Inside a robot's aluminium forearm tube, a hollow drive shaft needs its front bearing held on the tube's axis.

- Datum: a shoulder inside the tube, z = 0. From there the tube has an 86 mm bore, 19 mm deep. The wrist seats on the tube's end face and must touch nothing else.
- Bearing: 20 x 32 x 7, from z = 6. It fixes the shaft lengthwise, so its outer ring must be held both ways. A 54 mm keeper disc, 2 mm thick, lies on its front with three M4 screws on a 43 mm circle.
- Seal: 22 x 32 x 5, behind the bearing.
- A gear on the shaft, in front of the bearing, has an M4 set screw at z = 16.5. It is tightened on the bench, with the carrier already on the shaft.
- Radial load up to 400 N, turning with the forearm.
- Temperature from 5 to 35 °C. 50 a year.

The carrier is a ring between an 86 mm bore and a 32 mm bearing, so I turn it from 6061 bar. In an aluminium tube it grows with its seat, and a press fit of 0.05 mm stays tight without screws.

It is 18.8 mm long in a 19 mm recess. The wrist therefore seats on the tube alone, with 0.2 mm to spare. From the back, the bore takes the seal for 5 mm, narrows to 29 mm for 1 mm, and opens to 32 mm for the bearing. That narrow lip is the bearing's rear stop, and the keeper is the front one.

In front of the bearing a 76 mm recess makes room for the keeper and its screws, whose threads are 9.5 mm deep. The rim round that recess would hide the gear's set screw, so a 3 mm hole through it lets a key in on the bench. I cut that hole from 44 mm off the axis, so that it is open right through. From 43 mm, half the tube's bore, a skin of 0.025 mm would close it under the 86.05 mm outside.

The model, in FreeCAD:

```python
"""Shaft carrier. Levels along its axis count from the robot's elbow axis, so the tube's shoulder, z = 0 in the brief, is at 449."""

import math
import FreeCAD as App
import Part
from FreeCAD import Vector

LEAD_IN = 0.5  # chamfer on bores, spigots and shaft ends
ALLOY_PRESS = 0.05  # on a sleeve or carrier that only its fit holds in light alloy
PITCH = {4: 0.7}
DRILL_POINT = 140


def polar(radius, angle):
    return radius * math.cos(math.radians(angle)), radius * math.sin(math.radians(angle))


def bolt_circle(diameter, count, first=0):
    return [polar(diameter / 2, first + 360 * k / count) for k in range(count)]


def turned(points):
    """Revolves a half section, given as points (r, z), about Z."""
    outline = [Vector(r, 0, z) for r, z in points]
    face = Part.Face(Part.makePolygon(outline + outline[:1]))
    return face.revolve(Vector(0, 0, 0), Vector(0, 0, 1), 360)


def tapped(at, thread, start, end):
    """What a blind tapped hole takes away, with the drilling under it."""
    core = round(thread - PITCH[thread] + 0.001, 1)
    deep = end - 2 * PITCH[thread]
    point = deep - core / 2 / math.tan(math.radians(DRILL_POINT / 2))
    hole = turned([(0, point), (core / 2, deep), (core / 2, end), (thread / 2, end), (thread / 2, start), (0, start)])
    return hole.translated(Vector(*at, 0))


SHAFT_SEAL = (22, 32, 5)
SHAFT_BEARING = (20, 32, 7)  # 6804
TUBE_END = 468
CARRIER, CARRIER_START, CARRIER_END = 86, 449, TUBE_END - 0.2  # the carrier is pressed home on the tube's shoulder, and the wrist seats on the tube alone
CARRIER_BEARING = 455
CARRIER_FACE = CARRIER_BEARING + SHAFT_BEARING[2]
CARRIER_SCREWS = bolt_circle(43, 3, 60)
PINION_SCREW_AT = 465.5

outside = (CARRIER + ALLOY_PRESS) / 2
seal = SHAFT_SEAL[1] / 2
lip = 29 / 2
bearing = SHAFT_BEARING[1] / 2
recess = 76 / 2

carrier = turned([
    # up the outside
    (outside - LEAD_IN, CARRIER_START),
    (outside, CARRIER_START + LEAD_IN),
    (outside, CARRIER_END - LEAD_IN),
    (outside - LEAD_IN, CARRIER_END),
    # down the inside
    (recess + LEAD_IN, CARRIER_END),
    (recess, CARRIER_END - LEAD_IN),
    (recess, CARRIER_FACE),
    (bearing + LEAD_IN, CARRIER_FACE),
    (bearing, CARRIER_FACE - LEAD_IN),
    (bearing, CARRIER_BEARING),
    (lip + LEAD_IN, CARRIER_BEARING),
    (lip, CARRIER_BEARING - LEAD_IN),  # the lip's two chamfers meet here
    (lip + LEAD_IN, CARRIER_BEARING - 1),
    (seal, CARRIER_BEARING - 1),
    (seal, CARRIER_START + LEAD_IN),
    (seal + LEAD_IN, CARRIER_START),
])

cuts = [tapped(at, 4, CARRIER_FACE, CARRIER_FACE - 9.5) for at in CARRIER_SCREWS]
cuts.append(Part.makeCylinder(3 / 2, CARRIER / 2 + 1 - 37, Vector(37, 0, PINION_SCREW_AT), Vector(1, 0, 0)))  # the cross hole lets the key reach that set screw

result = carrier.cut(cuts)
Part.show(result)
```
